This part hangs a relay on a 35 mm top-hat rail or a panel and earths it. Datum: centre of the sink's channel floor, y up, z rearward, x left seen from the front.

- Sink: ±39 high. Channel 19 wide to z 2.3, mouth 17 wide to z 3.5. M3 threads at y +32, +21, -31. It reaches 125 °C.
- Rail: 1 mm lips on z 3.5, top edge at y +17.75. Its panel is at z 11.
- Panel screws: M4 at (±6.5, +45) and (+6.5, -45).
- Latch: 1 mm plate at z 1.1 to 2.1, sliding 2.6 down. Lugs 2.4 tall, tops at y -25.2, reach x ±9.3; you stop them both ways. Its cheeks are 13.4 wide.
- Spring: 4.2 diameter, y -6 to +6, axis z 2.2. You seat its lower end.

A screwdriver levers the latch down against you from under the sink. Rail hooks see 145 N forward. Module width 22.5 mm; 100,000 a year.

At 125 °C a sprung joint in plastic would creep, and the part must carry earth, so it is steel: 1 mm strip of at least S355's strength, from a progressive die, nickel plated. One thickness and 0.8 mm bend radii suit the die.

The flat back lies on the channel floor under three M3 screws. Its sides fold rearward 16.4 mm apart, which clears the 17 mm mouth. Above, they form hooks reaching 2.5 mm behind the rail's lip, with a throat of 1.1 mm for the 1 mm lip. Below, a pair of wings bounds the recess at 35.5 mm, so a 35 mm rail drops in.

Windows 5 mm tall in the lower walls take the latch's 2.4 mm lugs and stop it after 2.6 mm. A tab folded out of the back seats the spring, and its lip keeps the spring in.

The ears step back to z 7.3 and have 4.6 mm holes for M4. Beside the lower ear, a tongue runs 5 mm forward under the sink as the screwdriver's rest.

The part in FreeCAD (millimetres):

```python
"""Bracket."""

import math

import FreeCAD as App
import Part
from FreeCAD import Vector

WIDTH, CENTRE = 22.5, 49.5
M3_CLEAR = 3.4
SINK_H = 78
FIN_SPAN = 21.5
CHANNEL_D = 3.5
CHANNEL_SLOT = 2.3
REAR_SCREWS = (32, 21, -31)
SHEET, SHEET_R, STANDOFF, NECK_W = 1, 0.8, 7.3, 16.4
RAIL_RECESS = 35.5
RAIL_SLOT = 1.1
HOOK_REACH = 2.5
RAIL_EDGE, HOOK_Z = RAIL_RECESS / 2, CHANNEL_D + RAIL_SLOT
BACK_W, HOOK_FROM, HOOK_TOP, LOW_WEB, LOW_EAR_EDGE = 12.4, 11.5, 26, -40, 1.2
EAR_W, EAR_FROM, EAR_SLOT = 21.5, 40.3, (5, 2)
EAR_HOLE, EAR_PITCH, EAR_SPAN = 4.6, 13, 90  # for M4 panel screws; on a rail, the lower hole takes an earth lug
WINGS = ((-RAIL_EDGE, -27.5, 22), (-30.2, -38, 21))  # top, bottom, width
TONGUE_REACH = 5
LATCH_TRAVEL = 2.6
LUG_L = 2.4
LUG_TOP = WINGS[1][0] + LATCH_TRAVEL + LUG_L
SPRING_D = 4.2
SPRING_L = 12
SPRING_SEAT = -6
SPRING_Z = 2.2
SEAT_W = 4
XY = App.Placement()
XZ = App.Placement(Vector(0, 0, 0), App.Rotation(Vector(1, 0, 0), 90))
YZ = App.Placement(Vector(0, 0, 0), App.Rotation(Vector(1, 1, 1), 120))


def span(size, middle=0):
    return middle - size / 2, middle + size / 2


def mirrored(half):
    return [*half, *((-c[0], *c[1:]) for c in reversed(half))]


def block(xs, ys, zs, r=0):
    """A block with corners r."""
    corners = [(xs[0], ys[0], r), (xs[1], ys[0], r), (xs[1], ys[1], r), (xs[0], ys[1], r)]
    return outline(XY, *corners).translated(Vector(0, 0, zs[0])).extrude(Vector(0, 0, zs[1] - zs[0]))


def both_ways(face, reach):
    """The face extruded by the vector reach to each side."""
    return face.translated(reach * -1).extrude(reach * 2)


def outline(plane, *corners):
    """A face through corners (u, v) or (u, v, radius)."""
    points = [Vector(c[0], c[1], 0) for c in corners]
    stops = []
    for i, (p, c) in enumerate(zip(points, corners)):
        r = c[2] if len(c) == 3 else 0
        if not r:
            stops.append((p,))
            continue
        a = (points[i - 1] - p).normalize()
        b = (points[(i + 1) % len(points)] - p).normalize()
        half = a.getAngle(b) / 2
        setback = r / math.tan(half)
        crown = p + (a + b).normalize() * (r / math.sin(half) - r)
        stops.append((p + a * setback, crown, p + b * setback))
    edges = []
    for last, stop in zip([stops[-1], *stops], stops):
        edges.append(Part.LineSegment(last[-1], stop[0]).toShape())
        if len(stop) == 3:
            edges.append(Part.Arc(*stop).toShape())
    face = Part.Face(Part.Wire(edges))
    face.Placement = plane
    return face


def bent(plane, t, r, *middle):
    """The section of a strip t thick, bent with inside radius r along its middle line."""
    points, sides = [Vector(p[0], p[1], 0) for p in middle], {1: [], -1: []}
    ways = [(b - a).normalize() for a, b in zip(points, points[1:])]
    for point, a, b in zip(points, [ways[0], *ways], [*ways, ways[-1]]):
        across, turn = Vector(0, 0, 1).cross(a + b) * (t / 2 / (1 + a.dot(b))), a.cross(b).z
        for side, corners in sides.items():
            p = point + across * side
            corners.append((p.x, p.y) if a == b else (p.x, p.y, r if turn * side > 0 else r + t))
    return outline(plane, *sides[1], *reversed(sides[-1]))


mid, rear, web, bend = SHEET / 2, STANDOFF - SHEET / 2, (SINK_H - SHEET) / 2, SHEET + SHEET_R
back, neck, flange, ear = BACK_W / 2, NECK_W / 2, (NECK_W - SHEET) / 2, EAR_W / 2

# The upper pair of wings bounds the rail's recess; the gap below it stops the latch both ways
wings, tips = [], []
for top, bottom, width in WINGS:
    hat = bent(XZ, SHEET, SHEET_R, (back, mid), (flange, mid), (flange, rear), (width / 2, rear))
    wing = hat.translated(Vector(0, top, 0)).extrude(Vector(0, bottom - top, 0))
    ends = [e for e in wing.Edges if e.BoundBox.XMin > neck + 1 and e.BoundBox.ZLength > SHEET / 2]
    wings.append(wing)
    tips.append(sorted(ends, key=lambda e: e.CenterOfMass.y))
upper_wing = wings[0].makeFillet(1, tips[0])
upper_wing = upper_wing.cut(block((back, neck + 1), (WINGS[0][1], LUG_TOP), (0, CHANNEL_SLOT + 0.3)))
lower_wing = wings[1].makeFillet(1, [tips[1][0]])
tip_edges = [e for e in lower_wing.Edges
             if e.BoundBox.XMin > WINGS[1][2] / 2 - 0.01 and e.BoundBox.ZLength > SHEET / 2
             and abs(e.CenterOfMass.y - WINGS[1][0]) < 0.01]
lower_wing = lower_wing.makeChamfer(1.4, tip_edges)

# The fixed rail hook, whose throat closes in on the rail's lip
tip, deep, rib = RAIL_EDGE - HOOK_REACH, STANDOFF - 0.2, CHANNEL_D - 0.2
hook = bent(XZ, SHEET, SHEET_R, (back, mid), (flange, mid), (flange, STANDOFF)).extrude(Vector(0, HOOK_TOP, 0))
side = outline(YZ, (HOOK_FROM, 0), (HOOK_TOP, 0), (HOOK_TOP, deep, 2), (tip, deep, 0.6), (tip, HOOK_Z + 0.4, 0.6), (RAIL_EDGE, HOOK_Z),
               (RAIL_EDGE, rib), (HOOK_FROM, rib, 0.6))
hook = hook.common(both_ways(side, Vector(WIDTH, 0, 0)))

# The tongue, under the sink: the screwdriver levers against it
tongue = bent(YZ, SHEET, SHEET_R, (LOW_WEB + bend, mid), (LOW_WEB, mid), (LOW_WEB, -TONGUE_REACH)).extrude(Vector(-FIN_SPAN / 2, 0, 0))
tongue = tongue.cut(block((-WIDTH, -back), (LOW_WEB + bend, -CENTRE), (STANDOFF, -SHEET)))
tongue = tongue.makeFillet(1, [e for e in tongue.Edges
                               if e.BoundBox.ZMax < -TONGUE_REACH + 0.01 and e.BoundBox.YLength > SHEET / 2])

steps = (CENTRE, rear), (web, rear), (web, mid), (LOW_WEB, mid), (LOW_WEB, rear), (-CENTRE, rear)
bracket = both_ways(bent(YZ, SHEET, SHEET_R, *steps), Vector(WIDTH, 0, 0))
upper = [(back, HOOK_TOP + bend), (neck, HOOK_TOP + bend + neck - back), (neck, EAR_FROM, 0.7), (ear, EAR_FROM, 0.8), (ear, CENTRE, 2)]
lower = [(-back, LOW_WEB + bend), (LOW_EAR_EDGE, LOW_WEB + bend), (LOW_EAR_EDGE, -CENTRE, 4), (ear, -CENTRE, 3),
         (ear, LOW_WEB - bend, 0.8), (back, LOW_WEB - bend)]
bracket = bracket.common(both_ways(outline(XY, *mirrored(upper), *lower), Vector(0, 0, STANDOFF)))
holes = [(x * EAR_PITCH / 2, end * EAR_SPAN / 2, EAR_HOLE / 2) for x, end in ((1, 1), (-1, 1), (1, -1))]
holes += [(0, y, M3_CLEAR / 2) for y in REAR_SCREWS]
for x, y, r in holes:
    bracket = bracket.cut(Part.makeCylinder(r, STANDOFF + 2, Vector(x, y, -1)))

# slot through the ear's bend
r = EAR_SLOT[1] / 2
low, high = span(EAR_SLOT[0] - EAR_SLOT[1], web)
slot = Part.Wire([
    Part.LineSegment(Vector(-r, low, STANDOFF), Vector(-r, high, STANDOFF)).toShape(),
    Part.Arc(Vector(-r, high, STANDOFF), Vector(0, high + r, STANDOFF), Vector(r, high, STANDOFF)).toShape(),
    Part.LineSegment(Vector(r, high, STANDOFF), Vector(r, low, STANDOFF)).toShape(),
    Part.Arc(Vector(r, low, STANDOFF), Vector(0, low - r, STANDOFF), Vector(-r, low, STANDOFF)).toShape(),
])
bracket = bracket.cut(Part.Face(slot).extrude(Vector(0, 0, -EAR_SLOT[1])))
slot_end = Part.makeCylinder(r, 2 * SHEET)
slot_end.Placement = App.Placement(Vector(0, web + SHEET, STANDOFF - EAR_SLOT[1]), XZ.Rotation)
bracket = bracket.cut(slot_end)

# The spring's window, and its seat with a lip that keeps it in
root, seat, lip = SPRING_SEAT - bend - mid, SPRING_SEAT - mid, SPRING_Z + SPRING_D / 2 + SHEET
bracket = bracket.cut(block(span(SEAT_W + 2.4), (root, SPRING_SEAT + SPRING_L + mid), (0, SHEET), r=0.5))
spring_seat = both_ways(bent(YZ, SHEET, SHEET_R, (root, mid), (seat, mid), (seat, lip), (SPRING_SEAT + bend, lip)),
                        Vector(SEAT_W / 2, 0, 0))

pairs = [upper_wing, lower_wing, hook]
pairs += [s.mirror(Vector(0, 0, 0), Vector(1, 0, 0)) for s in pairs]
result = bracket.fuse([spring_seat, tongue, *pairs]).removeSplitter()
Part.show(result)
```
